- Keeps dust and fingers off the polished tip of a fibre-optic plug until it is used; pulled off and put back by hand.
- Datum: the ferrule's tip; sizes in mm.
- Ferrule: hard ceramic, 2.499 across, with a 0.5 by 45° chamfer round a domed end face 1.5 across. Nothing may touch that face.
- Plug nose: 2.0 behind the tip. The ferrule stands in a bore 4.85 across, which runs 5.4 deep from the nose.
- Holds by itself in transport; no seal against water is asked.
- -20 to +70 °C, very low cost.
- 1,000,000 a year.

Friction on the ferrule is enough to hold a cap this light, so it needs no catch. LDPE is soft, cheap and doesn't scratch the ceramic, and it moulds in one shot with a short core pin.

The bore is 2.4 mm, 0.1 mm under the ferrule, and grips over 2.5 mm of length. Beyond that it opens to 2.7 mm at the mouth, which guides it on. At the other end a cone stops on the ferrule's chamfer, and a 1.8 mm well leaves 2.0 mm free in front of the tip, so the polished face touches nothing.

The body is 4.0 mm outside and enters the plug's bore with about 0.4 mm to spare all round. A 6.0 mm flange, 1.5 mm thick, stays 3.7 mm ahead of the nose, where fingernails can get behind it. The mould parts under this flange.

CAD program (FreeCAD, mm):

```python
"""Dust cap.

z runs from the cap's closed end toward the plug; the ferrule's tip, the brief's datum, lies at z = 3.2.
FERRULE_Z (the tip) and CAP_Z (the closed end) are measured from the plug's nose, in the same direction.
"""

import math

import FreeCAD as App
import Part
from FreeCAD import Vector

DRAFT = 0.5
LEAD = 0.3  # how much wider the mouth is than the bore, across
FERRULE_Z = -2.0
FERRULE_D = 2.499
TIP_CHAMFER = 0.5
CAP_Z = -5.2
CAP_L = 8.4
CAP_D = 4.0
CAP_FLANGE_D, CAP_FLANGE_L, CAP_ROUND = 6.0, 1.5, 0.5
CAP_BORE, CAP_SEAT_L, CAP_WELL_D, CAP_FLOOR = 2.4, 2.5, 1.8, 1.2


def turned(*outline):
    """A solid of revolution about z, from (diameter, z) corners."""
    points = [Vector(d / 2, 0, z) for d, z in outline]
    face = Part.Face(Part.makePolygon(points + points[:1]))
    return face.revolve(Vector(0, 0, 0), Vector(0, 0, 1), 360)


def cap_room():
    """The seat that grips the ferrule; its cone stops on the chamfer and keeps the tip clear."""
    cone = FERRULE_Z + TIP_CHAMFER - CAP_Z - (FERRULE_D - CAP_BORE) / 2
    return turned((0, CAP_FLOOR), (CAP_WELL_D, CAP_FLOOR), (CAP_WELL_D, cone - (CAP_BORE - CAP_WELL_D) / 2), (CAP_BORE, cone),
                  (CAP_BORE, cone + CAP_SEAT_L), (CAP_BORE + LEAD, CAP_L), (0, CAP_L))


flange = Part.makeCylinder(CAP_FLANGE_D / 2, CAP_FLANGE_L)
flange = flange.makeFillet(CAP_ROUND, [e for e in flange.Edges if e.CenterOfMass.z < 0.001])

barrel_l = CAP_L - CAP_FLANGE_L
barrel = Part.makeCone(
    CAP_D / 2,
    CAP_D / 2 - barrel_l * math.tan(math.radians(DRAFT)),
    barrel_l,
    Vector(0, 0, CAP_FLANGE_L),
)

cap = flange.fuse(barrel).cut(cap_room()).removeSplitter()

result = cap
Part.show(result)
```
